In a very small aircraft a soft battery pouch lies right under a circuit board. Something must keep the board's connectors and solder off it. Sizes are in mm from the middle of the battery's top.

- The battery is 20 wide and 22.5 long. Its last 2.5 at the rear is a bare protection circuit, 1.5 lower than the top, which needs covering too.
- The lowest connector hangs 0.7 above the pouch.
- Two foam pads, each 5 wide and 6.4 long, are centred 7.2 to either side. They must stick directly to the pouch.
- It must stay in place through crashes.
- One per aircraft, 100,000 a year.

With only 0.7 mm to spare, I use polyester film 0.125 mm thick. It is tough and insulating, and leaves nearly 0.6 mm under the lowest connector. Adhesive on its back keeps it in place.

The outline is the battery's full 20 x 22.5 mm, so the film also reaches over the protection circuit at the rear. A notch in each long side lets the pads through to the pouch, with 0.3 mm to spare at the pad's ends and inner edge. The notches run out to the edge, so no thin strip of film is left outside the pads. Between them the film is 8.8 mm wide.

The corners are rounded to 0.8 mm. A flat outline like this is cut in one stroke on a steel-rule die.

The model, in build123d:

```python
"""Insulator."""

from build123d import *

CELL_W = 20
CELL_L = 22.5
FILM = 0.125
PAD, PAD_L, PAD_X = 5, 6.4, 7.2  # the pads are squeezed by 1.1 between board and cell; they seal nothing
CUT_CORNER = 0.8


def mirrored(half):
    """A whole outline from its right half."""
    return half + [(-u, v) for u, v in reversed(half)]


def insulator_outline():
    """It covers the cell, and is notched for the two pads."""
    side, end, waist, notch = CELL_W / 2, CELL_L / 2, PAD_X - PAD / 2 - 0.3, PAD_L / 2 + 0.3
    return mirrored([(side, -end), (side, -notch), (waist, -notch), (waist, notch), (side, notch), (side, end)])


with BuildPart() as film:
    with BuildSketch() as outline:
        Polygon(*insulator_outline(), align=None)
        fillet(outline.vertices(), CUT_CORNER)
    extrude(amount=FILM)

result = film.part
```
